One plate, swung by a push rod, sets how much air the stove's fire gets. It lies against the floor's underside.

All positions are from its pivot, seen from above. The air opening in the floor lies between radii 55 and 118, from straight left round to 19 degrees toward the front. The pivot is a bush, 10 in diameter and 2.9 high, clamped to the floor. Spring washers share it, take up 1.0 of its height and press the plate upward. To the right, 76 from the pivot, a drive pin with a 6 mm spigot is welded in. Pushed in, the rod holds this pin 12.5 behind the pivot; pulled out, it brings the pin 32 forward. In must be shut, out open. Shut, 100 to 200 mm² should stay open so that the fire lives.

The front wall is 46.2 ahead of the pivot. A rod guide stands 26.5 behind it, from 36 to 84 to the right. 2,000 a year.

The bush leaves 2.9 - 1.0 = 1.9 mm, so the plate is 1.9 thick DC01. It is flat, with holes only, and laser cutting finishes it.

With the pin 12.5 back at 76 radius, the arm points 9.5 degrees off straight right. The opening's middle is 9.5 degrees off straight left, on the same line. So the plate is a straight, symmetric two-armed lever.

The blade reaches 123 from the pivot and widens to 50 at its end. Shut, it overlaps the opening by at least 5 all round, and its corner still clears the front wall by under 2. The 32 mm stroke turns it 24 degrees and uncovers about 1,650 mm². A 12 mm hole at radius 95 lies over the opening when shut and passes 113 mm².

The short arm narrows to 22 at its end, which keeps it off the rod guide. The pivot hole is 10.3 and the pin's 6.2.

The model, in CadQuery:

```python
"""Damper."""

import cadquery as cq

SHEET = 1.9
DAMPER_ARM = 76
BLEED_D = 12
BLEED_AT = 95
DAMPER = [(-123, 25), (0, 16), (88, 11)]  # half outline
BUSH_HOLE = 10.3
PEG_HOLE = 6.2

result = (
    cq.Workplane("XY")
    .polyline([(x, -y) for x, y in DAMPER] + DAMPER[::-1])
    .close()
    .extrude(-SHEET)
    .edges("|Z and (<X or >X)")
    .fillet(3)
    .faces(">Z")
    .workplane(origin=(0, 0, 0))
    .pushPoints([(0, 0)])
    .hole(BUSH_HOLE)
    .pushPoints([(DAMPER_ARM, 0)])
    .hole(PEG_HOLE)
    .pushPoints([(-BLEED_AT, 0)])
    .hole(BLEED_D)
)
```
